This part closes the motor end of a greased gearbox tube and holds the bearing of the input hub. The datum is the tube's rear end; angles are seen from the rear, with 90 degrees on top.

- Tube: bore 54 H7. Four radial M4 screws at 0, 90, 180 and 270 degrees, 5 mm in front of the datum. A 3 mm guide pin at 247.5 degrees, 10 mm in front, reaches in to 25 mm radius.
- Bearing: 20 × 32 × 7, front face 4.5 mm in front of the datum. Its outer ring must slide 0.4 mm each way but not come out. A circlip 27 mm across its lugs turns just in front of it.
- The planet carrier ends 13.8 mm in front of the datum.
- Adapter behind: a 38 mm bore through a 6 mm floor, four M4 screws on a 46 mm circle at 45 degrees, and a 3 mm dowel at 292.5 degrees on that circle.
- Load: 5 Nm of motor torque and about 2 Nm from the motor's weight.
- It must slide out for repair. Make 1,000 a year.

The bearing, tube and adapter must share one axis, so all three seats are turned in one chucking, from aluminium 6061-T6 bar.

The outside is 53.94 mm and 12.5 mm long. It slides in the tube, and the radial screws carry the small load. A notch 3.05 mm wide takes the guide pin and sets the angle before the screw holes line up.

The bearing's bore is 32.03 mm. A 29 mm lip and a circlip groove leave 7.8 mm for the 7 mm ring, which gives the 0.4 mm each way. The lip also clears the turning circlip.

A 37.98 mm boss, 7 mm long, centres the adapter with 0.02 mm of play and passes right through its floor.

The adapter's M4 threads are 7.5 mm deep in blind holes. With 3.6 mm of metal left in front of the drill's end, grease can't leak along the screws.

The model, in CadQuery:

```python
"""Input flange. z = 0 is its front face and z points to the rear; the tube's rear end, the datum, is at z = 12.5."""

import math
import cadquery as cq

PITCH = {2.5: 0.45, 3: 0.5, 4: 0.7, 5: 0.8, 6: 1}
edge = 0.3
lead_in = 0.5
ramp_h, ramp_l = 0.1, 0.7  # a step lower than this, between two fits, is a ramp so long
slip = 0.03
pin_fit = 0.02
pilot_play = 0.02
dowel_d = 3
dowel_depth = 4.5
guide_l, guide_w, guide_gap = 5, 3.05, 0.5  # a guide pin stands inward from a wall and clocks what slides in
input_bearing = (20, 32, 7, 23.8)  # 6804-2RS
clip_32 = (32, 33.7, 1.2, 1.3, 3.2, 3.2)  # type JV in a DIN 472 groove: its inverted lugs clear the thin bearing's inner ring
plate_t = 6
gearbox_d, output_l, tube_l = 60, 13, 46.5
tube_seat_d = 54
input_play = 0.06
rear_guide = (247.5, 10)
tube_screw = 4
tube_screw_l = 8
tube_screw_back = 5
tube_screw_angles = (90, 180, 270, 0)
input_flange_l, input_room_d, input_room_l, input_lip_d, input_boss_d, input_boss_l = 12.5, 36, 5, 29, 38, 7
input_float = 0.4  # the input bearing's outer ring slides so far each way: the motor's front bearing alone locates the rotor
adapter_l = 24.5
adapter_dowel_angle = 292.5
adapter_screw = 4
adapter_circle = 46
adapter_tap = 7.5
sun_shank_l = 7
sun_gap = 0.5
hub_nose_l = 8.5  # the bearing sits behind the sun's shank, whose press swells the nose
motor_shaft_l = 30
diagonals = [45 + 90 * k for k in range(4)]
tube_y = plate_t + output_l
adapter_y = tube_y + tube_l
flange_y = adapter_y + adapter_l
input_flange_y = adapter_y - input_flange_l
motor_tip_y = flange_y - motor_shaft_l
hub_y = motor_tip_y - sun_gap - sun_shank_l
input_bearing_y = hub_y + hub_nose_l
input_clip_y = input_bearing_y + input_bearing[2] + input_float


def polar(r, angle):
    return r * math.cos(math.radians(angle)), r * math.sin(math.radians(angle))


def circle_of(d, angles):
    return [polar(d / 2, a) for a in angles]


def stepped(start, *steps, chamfer=edge, mouth=None, bore=False):
    """The (radius, z) corners of a stepped shaft or bore; a step is (diameter, the z where it ends). Every outer corner is chamfered, those at the ends by mouth."""
    way, points = -1 if bore else 1, []
    for k, (d, end) in enumerate(steps):
        for neighbour, z, inward in ((k - 1, start, 1), (k + 1, end, -1)):
            c = min(chamfer, way * (d - steps[neighbour][0]) / 2) if 0 <= neighbour < len(steps) else mouth or chamfer
            c = c if d else 0
            points += [(d / 2 - way * c, z), (d / 2, z + inward * (ramp_l if c < ramp_h else c))][::inward] if c > 0 else [(d / 2, z)]
        start = end
    return [p for p, q in zip(points, [None, *points]) if q is None or math.dist(p, q) > 1e-6]


def clip_groove(clip, face, way):
    """(diameter, from, to) of the groove for a circlip that bears on a face at that z and lies to that side of it."""
    return clip[1], *sorted((face, face + way * clip[3]))


def drilled_depth(size, depth):
    """How deep the core hole goes under a thread of that depth."""
    return depth + 2 * PITCH[size]


input_notch_l = input_flange_l - rear_guide[1] + dowel_d / 2 + guide_gap
input_outside = stepped(0, (tube_seat_d - input_play, input_flange_l), (input_boss_d - pilot_play, input_flange_l + input_boss_l), chamfer=lead_in)
input_inside = stepped(0, (input_room_d, input_room_l), (input_lip_d, input_bearing_y - input_float - input_flange_y), (input_bearing[1] + slip, input_flange_l + input_boss_l), bore=True)
groove_d, groove_start, groove_end = clip_groove(clip_32, input_clip_y - input_flange_y, 1)
adapter_holes = circle_of(adapter_circle, diagonals)
adapter_dowel_at = polar(adapter_circle / 2, adapter_dowel_angle)


def blind_hole(places, d, depth):
    return places.circle(d / 2).extrude(-depth)


def tapped_hole(places, size, depth):
    core = blind_hole(places, size - PITCH[size], drilled_depth(size, depth))
    return blind_hole(places, size, depth).union(core)


part = (
    cq.Workplane("XZ")
    .polyline([*input_outside, *input_inside[::-1]])
    .close()
    .revolve(360, (0, 0, 0), (0, 1, 0))
)

groove = cq.Workplane("XY", origin=(0, 0, groove_start)).circle(groove_d / 2).extrude(groove_end - groove_start)
part = part.cut(groove)

rear_face = cq.Plane.XY(origin=(0, 0, input_flange_l))
part = part.cut(tapped_hole(cq.Workplane(rear_face).pushPoints(adapter_holes), adapter_screw, adapter_tap))
part = part.cut(blind_hole(cq.Workplane(rear_face).pushPoints([adapter_dowel_at]), dowel_d - pin_fit, dowel_depth + 1))

screw_place = cq.Workplane("YZ", origin=(tube_seat_d / 2, 0, input_flange_l - tube_screw_back))
screw_hole = tapped_hole(screw_place, tube_screw, tube_screw_l - 1.5)
for angle in tube_screw_angles:
    part = part.cut(screw_hole.rotate((0, 0, 0), (0, 0, 1), angle))

notch = (
    cq.Workplane("XY")
    .pushPoints([polar(gearbox_d / 2, rear_guide[0])])
    .slot2D(2 * guide_l + guide_w, guide_w, rear_guide[0])
    .extrude(input_notch_l)
)
part = part.cut(notch)

result = part
```
